- Carries a hexagon steel shaft, 4 mm across flats, in the plastic wall of a small gearbox. There is one at each side, so 200,000 a year.
- Housing: round bore, 7.8 mm at its inner face, at least 4.6 mm long, in ABS.
- Along the shaft, measured from the retaining clip at the outer end: the housing's inner face is at 4.9 mm, and the next part on the shaft is at 6.5 mm.
- At one side a coil spring, 9.5 mm outside diameter, also presses on the inner end with 29 N. The clips take this thrust.
- Radial load: up to 17 N from the gear teeth.
- Speed: 77 rpm, either way, greased.
- It must turn with the shaft.

A hexagon can't run in a round hole, so this piece makes it round. It grips the shaft and turns in the housing. Acetal slides well on ABS with a little grease and moulds to size, so no metal bearing is needed. If one bush took all 17 N, the pressure would be 17/(7.5 x 4.6) = 0.5 MPa, at about 30 mm/s.

The socket is 3.92 mm across flats, 2% tight, with a lead-in at each end so the shaft enters without shaving it. The running part is 7.5 mm across at its tip and 5 mm long. That puts the flange 0.1 mm clear of the housing, so it turns freely.

The flange is 1.5 mm thick, which brings the total to the 6.5 mm asked for. At 10.4 mm across it gives the 9.5 mm spring a full seat. Both sides use the same moulding.

The part in CadQuery (millimetres):

```python
"""Bush. Z = 0 is the flange's face toward the housing; the retaining clip is at z = 5, and the inner end at z = -1.5."""

import math
import cadquery as cq

DRAFT = 0.6
HEX = 4
BUSH_D, BUSH_L, BUSH_FLANGE = 7.5, 5, 1.5


def hexagon(plane, across):
    """A hexagon by its width across flats, with a corner on +x."""
    return cq.Workplane(plane).polygon(6, across / math.cos(math.radians(30)))


def hex_socket(z0, z1):
    """A press fit on the crankshaft, 2% tight, with a lead-in at z0."""
    end = cq.Plane(origin=(0, 0, z0), xDir=(1, 0, 0), normal=(0, 0, math.copysign(1, z1 - z0)))
    socket = hexagon(end, HEX - 0.08).extrude(abs(z1 - z0))
    lead_in = hexagon(end, HEX + 0.5).extrude(0.5, taper=30)
    return socket.union(lead_in)


root_radius = BUSH_D / 2 + BUSH_L * math.tan(math.radians(DRAFT))

bush = (
    cq.Workplane("XZ")
    .polyline([
        (0, -BUSH_FLANGE),
        (5.2, -BUSH_FLANGE),
        (5.2, 0),
        (root_radius, 0),
        (BUSH_D / 2, BUSH_L),
        (0, BUSH_L),
    ])
    .close()
    .revolve(360, (0, 0), (0, 1))
    .faces(">Z").edges().chamfer(0.3)
    .cut(hex_socket(-BUSH_FLANGE, 2))
    .cut(hex_socket(BUSH_L, 2))
)

result = bush
```
